- Side wall of the welded, box-shaped base of a palletizing robot; 120 a year.
- Datum: the top of the base's 20 mm floor plate, at the middle of the wall's length.
- The 20 mm top plate's underside is 237 mm up. The front and rear walls' inner faces are 292 mm to each side. All four edges join these neighbours for good.
- Separate ribs inside carry most of the vertical load. The four walls together take the slewing torque, up to 2,200 N·m, round a box about 592 mm square.
- A 24 mm cable conduit leaves level through the wall, on the middle line and 140 mm up. It may leave on either side of the machine, and further leads may follow it.
- Indoors, dusty.

The neighbours set the outline, 584 × 237 mm, so what is left to choose is the thickness and the port. The torque makes a shear flow of 2,200,000 / (2 × 592²) = 3.1 N/mm, only 0.4 MPa in 8 mm plate. Stress does not decide, then. I take 8 mm S235 because it welds soundly to 20 mm plates and stays reasonably flat.

The port is a plain 80 mm round hole, centred 140 mm above the lower edge. It takes a stock rubber grommet and leaves room beside the conduit for more leads. With the hole on the middle line, the same piece serves both sides.

A laser cuts outline and hole in one go, with no folds or threads. The wall is powder coated after the base is welded.

The part in build123d (millimetres):

```python
"""Base side, lying flat: x along the wall, y up it, z through its thickness. The origin is at mid-height, 118.5 mm above the floor plate."""

from build123d import *

FLOOR_T = 20
BASE_W, BASE_WALL, BASE_Z = 600, 8, 277
BASE_TOP_T = 20
BASE_H = BASE_Z - BASE_TOP_T - FLOOR_T
SIDE_PORT = (80, 140)
CUT = Mode.SUBTRACT
STANDING = (Align.CENTER, Align.CENTER, Align.MIN)


def barrel(d, z0, z1, points=((0, 0),), plane=Plane.XY, mode=Mode.ADD):
    with Locations(*[plane.location * Pos(x, y, min(z0, z1)) for x, y in points]):
        Cylinder(d / 2, abs(z1 - z0), align=STANDING, mode=mode)


def holes(points, d, mouth, end, plane=Plane.XY, lead=0):
    """Holes from the face at mouth to the depth end, with a 45 degree lead-in or countersink."""
    barrel(d, mouth, end, points, plane, CUT)
    if lead:
        with Locations(*[plane.location * Pos(x, y, mouth) * Rot(180 * (end < mouth), 0, 0) for x, y in points]):
            Cone(d / 2 + lead, d / 2, lead, align=STANDING, mode=CUT)


length = BASE_W - 2 * BASE_WALL
width = BASE_H
t = BASE_WALL
corner = 0
through = [([(0, SIDE_PORT[1] - BASE_H / 2)], SIDE_PORT[0])]

with BuildPart() as plate:
    with BuildSketch():
        RectangleRounded(length, width, corner) if corner else Rectangle(length, width)
    extrude(amount=t)
    for points, d in through:
        holes(points, d, t, 0)

result = plate.part
```
